This horizontal rail joins two upright posts, 960 mm apart face to face, in the frame of a workshop machine, and 1,000 are needed a year. The posts are 40 mm square, with 8.2 mm grooves that hold the head of an M8 button screw; two 40 mm square bearers butt on one side of the rail, 180 mm either side of its middle, and each ends in an M8 button screw whose head the rail must hold while a 5 mm key turns it from the far side. Panels and brackets must be fixable anywhere along all four faces, and the worst load is 800 N downward from one bearer.

Fixing anywhere on four faces asks for a continuous groove in each, so the rail is an extrusion in 6063; 960 m a year carries the die. It is 40 mm square, to sit flush with posts and bearers. The grooves are 8.2 mm wide between 4.5 mm lips and 20 mm wide behind them; the lips hold nuts and the bearers' screw heads alike.

The 6.8 mm core hole is the tap drill for M8, so each end only needs a thread, 20 mm deep. At 180 mm either side of the middle a 7 mm hole goes right across, to let the key through to the bearer's screw. It lies at mid-height, where bending stress is lowest.

With the ends taken as hinges, 800 N at 300 mm from one post bends the rail with 165 N m. On a second moment of about 100,000 mm⁴ that is 33 MPa and 1.6 mm of sag under the bearer.

CAD program (build123d, mm):

```python
"""Cross rail, drawn along z from its middle; y is up, and the bearers run along x."""

from build123d import *

PROFILE, SLOT, SLOT_LIP, SLOT_DEPTH, CORE_HOLE = 40, 8.2, 4.5, 12.2, 6.8
HALF = PROFILE / 2
WIDTH = 1040
CROSS_RAIL = WIDTH - 2 * PROFILE
BEARER_X = 180
END_THREAD = 20
KEY_HOLE = 7  # lets the hexagon key reach an end screw
X = Vector(1, 0, 0)
Z = Vector(0, 0, 1)
CUT = Mode.SUBTRACT
ON_BASE = (Align.CENTER, Align.CENTER, Align.MIN)


def boss(points, way, d, length, mode=Mode.ADD):
    with Locations(*[Plane(origin=p, z_dir=way).location for p in points]):
        Cylinder(d / 2, length, align=ON_BASE, mode=mode)


def holes(points, way, d, depth):
    boss(points, way, d, depth, CUT)


def frame_section():
    with BuildSketch() as section:
        RectangleRounded(PROFILE, PROFILE, 2)
        side = [(HALF - SLOT_DEPTH, 5.8), (12, 10), (HALF - SLOT_LIP, 10), (HALF - SLOT_LIP, SLOT / 2), (HALF, SLOT / 2)]
        with PolarLocations(0, 4):
            Polygon(*[(x, -y) for x, y in side], *side[::-1], align=None, mode=CUT)
        with GridLocations(30, 30, 2, 2):
            RectangleRounded(6.4, 6.4, 1, mode=CUT)
        Circle(CORE_HOLE / 2, mode=CUT)
    return section.sketch


length = CROSS_RAIL
key_holes = (-BEARER_X, BEARER_X)

with BuildPart() as rail:
    extrude(frame_section(), length / 2, both=True)
    for s in (-1, 1):
        holes([(0, 0, s * length / 2)], Z * -s, 8, END_THREAD)
    for z in key_holes:
        holes([(-HALF, 0, z)], X, KEY_HOLE, PROFILE)

result = rail.part
```
